This part must grip a smooth 8 mm rod of tempered steel and carry it forward at each squeeze of a sealant gun, then slide back along it.

From the rod's axis: a hardened 7.3 mm bush pushes the part forward from behind, 16 mm below the axis, with 1,500 N. The bush sinks to 18.1 mm below during the 8 mm stroke, and runs between two cheeks 10.7 mm apart. A return spring, 12.8 mm outside, presses on the front round the rod. Behind, a plastic sleeve 13 mm across holds the part 2.3° off square at rest; there it must not touch the rod. Stood nearly square, it must let the rod slide freely.

The frame leaves 12.5 mm above the axis and 21 mm below. The grip must hold at a friction of 0.12, since rods get oily. 30,000 a year.

A tilted plate with a close hole does this: pushed off-centre, it leans until opposite edges of the hole bite. It locks once friction exceeds the distance between those edges over twice the 16 mm offset.

The hole is 8.2 mm. Left 4.5 mm long, it would lock only from 0.15. A countersink 11.8 mm across, from the rear, shortens the land to 2.7 mm, so the plate locks from 3.24 / 32 = 0.10. It then bites at 3.8°, safely past the 2.3° rest. The countersink stays smaller than the 13 mm sleeve, which can still push on the rear face.

C45 is blanked, the hole sized and countersunk, then the plate is hardened so that its edges outlast the rod's surface, and plated. Stress beside the hole is estimated at 860 MPa at full thrust, still to be tested, which is why it is 4.5 mm thick.

The body is 20 mm wide. The foot narrows to 9.6 mm to pass the cheeks, and reaches 20 mm down to keep the bush in contact.

CAD program (FreeCAD, mm):

```python
"""Drive plate."""

import math

import FreeCAD as App
import Part
from FreeCAD import Vector

DRIVE_T = 4.5
DRIVE_HOLE = 8.2
DRIVE_SINK = 11.8
DRIVE_HALF = [(10, 11, 5), (10, -6, 4), (4.8, -9, 2), (4.8, -20, 1.5)]
DRIVE_PLATE = DRIVE_HALF + [(-x, y, r) for x, y, r in DRIVE_HALF[::-1]]


def outline(corners, z):
    """A face with rounded corners."""
    points = [Vector(x, y, z) for x, y, r in corners]
    arcs = []
    for i, (x, y, r) in enumerate(corners):
        corner = points[i]
        back = (points[i - 1] - corner).normalize()
        ahead = (points[(i + 1) % len(points)] - corner).normalize()
        half = back.getAngle(ahead) / 2
        length = r / math.tan(half)
        inward = (back + ahead).normalize()
        middle = corner + inward * (r / math.sin(half) - r)
        arcs.append((corner + back * length, middle, corner + ahead * length))

    edges = []
    for i, (start, middle, end) in enumerate(arcs):
        edges.append(Part.LineSegment(arcs[i - 1][2], start).toShape())
        edges.append(Part.Arc(start, middle, end).toShape())
    return Part.Face(Part.Wire(edges))


plate = outline(DRIVE_PLATE, -DRIVE_T / 2).extrude(Vector(0, 0, DRIVE_T))

hole = Part.makeCylinder(DRIVE_HOLE / 2, DRIVE_T + 2, Vector(0, 0, -DRIVE_T / 2 - 1))
sink_depth = (DRIVE_SINK - DRIVE_HOLE) / 2  # 90 degree countersink
sink = Part.makeCone(
    DRIVE_HOLE / 2, DRIVE_SINK / 2, sink_depth, Vector(0, 0, DRIVE_T / 2 - sink_depth)
)
plate = plate.cut(hole).cut(sink)

result = plate
Part.show(result)
```
